Below a benchtop instrument's door, a front panel closes the full 440 mm width, from the base at z 31 to the door sill at z 209 (x from the centre, y from the front, z from the bench). The base has 20 mm front corner radii; side covers begin at y 23.5 with inner faces at x ±218.5; the side frames (8 mm thick, outer faces x ±208.5, front edges y 15.5) take M4 screws from the sides at y 38, z 60 and 180. Beside the door, cheeks stand 0.5 mm above the panel, with lips from x ±196 outward at y 12 to 15. The shut door, x ±199.5 and from z 210 up, reaches back to y 9, at its magnets to y 11 and at two handle screws (x ±90, z 220.5) to y 11.2, and needs a stop at y 12 with two 10 x 3 mm magnets at x ±130 and two bumpers at x ±150, all at z 219; opening takes up to 30 N, no room light may enter beneath, ethanol wipes it, and 100 a year rule out hardened moulds.

At 100 a year a soft mould is the affordable way to a shaped front, so the panel is cast in polyurethane under vacuum and painted. It leaves the mould backwards; two side slides form the screw holes across that pull.

The front wall is 5 mm thick, with 5 mm rims above and below and two upright ribs, 4 mm wide and 13 mm deep, at x ±70 to stiffen the long face.

A stop wall rises 18 mm above the sill behind the door. It carries magnets and bumpers, and its overlap blocks the straight path for light, but only as far as its ends at x ±195. There a 1 mm slot beside each cheek's lip and 0.5 mm beneath the lip would let room light in at both corners. So a strip of soft black foam, 7 mm thick, is glued to each end of the wall, behind the lip at y 15 to 19 and z 204 to 227, and presses on the side frame 5.5 mm away. It is closed-cell EPDM, which ethanol doesn't harm or soak, and is tucked in beside the frame with a thin blade before the cheek goes on. The wall is 7 mm thick, so 4 mm remains behind each 3 mm magnet pocket.

At each side a 6 mm tongue runs back between frame and cover, where 10 mm is free. With 0.5 mm to the frame, 3.5 mm remains for the screw head. Left empty, that 0.5 mm would let the screws, 33 mm behind the axis about which the face bends, turn each end of the panel by 0.5 / 33 = 0.015 rad when tightened, and the 401 mm of face between the ends would bow forward by about 0.015 x 401 / 4 = 1.5 mm. So a slotted shim fills the gap at each of the four screws, pushed in from behind the tongue before the side cover goes on. It is 0.5 mm thick, or as thick as the gap turns out, since the width of a cast panel varies. A step beside the tongue backs the cover's front edge, 0.5 mm inside.

The model, in OpenSCAD:

```openscad
// Fascia.

$fn = 96;

HALF = 220;
FOOT_H = 18;
BASE_T = 13;
FLOOR = FOOT_H + BASE_T;
SILL = 209;
GAP = 0.5;
CORNER_R = 20;
SEAM_Y = 23;
SHEET = 1.5;
SIDES = [-1, 1];
JAMB_IN = 12;
FRAME_IN = 15.5;
CATCH_X = 130;
CATCH_Z = 219;
FRAME_T = 8;
COVER_POST = 10;
FRAME_OUT = HALF - SHEET - COVER_POST;
FRAME_X = FRAME_OUT - FRAME_T;
TAB_X = 215;
FASCIA_SCREWS = [[38, 60], [38, 180]];

inner = FRAME_OUT + GAP;
eps = 0.01;

// A box between two values on each axis, in either order.
module block(x, y, z) {
    translate([min(x), min(y), min(z)])
        cube([abs(x[1] - x[0]), abs(y[1] - y[0]), abs(z[1] - z[0])]);
}

// Front corners rounded, seam edge square.
module plan() {
    intersection() {
        translate([-HALF, 0])
            square([2 * HALF, SEAM_Y]);
        offset(r = CORNER_R)
            translate([-HALF + CORNER_R, CORNER_R])
                square([2 * (HALF - CORNER_R), SEAM_Y]);
    }
}

module shell() {
    difference() {
        translate([0, 0, FLOOR])
            linear_extrude(SILL - FLOOR)
                plan();
        block([-inner, inner], [FRAME_IN - GAP, SEAM_Y + eps], [FLOOR - eps, SILL + eps]);
        block([-FRAME_X, FRAME_X], [5, SEAM_Y + eps], [FLOOR + 5, SILL - 5]);
    }
}

// door stop and light trap; a foam strip on each end closes it to the side frame
module door_stop() {
    difference() {
        block([-195, 195], [JAMB_IN, JAMB_IN + 7], [SILL - 5, CATCH_Z + 8]);
        for (s = SIDES)
            translate([s * CATCH_X, JAMB_IN - eps, CATCH_Z])
                rotate([-90, 0, 0])
                    cylinder(d = 10.2, h = 3 + eps);
    }
}

difference() {
    union() {
        shell();
        door_stop();
        for (s = SIDES) {
            block([s * 68, s * 72], [5 - eps, 18], [FLOOR, SILL]);  // rib
            block([s * inner, s * TAB_X], [SEAM_Y - eps, 48], [FLOOR + 10, SILL - 10]);  // tongue, shimmed off the frame at its screws
            block([s * inner, s * (HALF - SHEET - GAP)], [SEAM_Y - eps, SEAM_Y + 6], [FLOOR + 10, SILL - 10]);
        }
    }
    for (s = SIDES, p = FASCIA_SCREWS)
        translate([s * FRAME_OUT, p[0], p[1]])
            rotate([0, s * 90, 0])
                cylinder(d = 5, h = TAB_X - FRAME_OUT + eps);
}
```
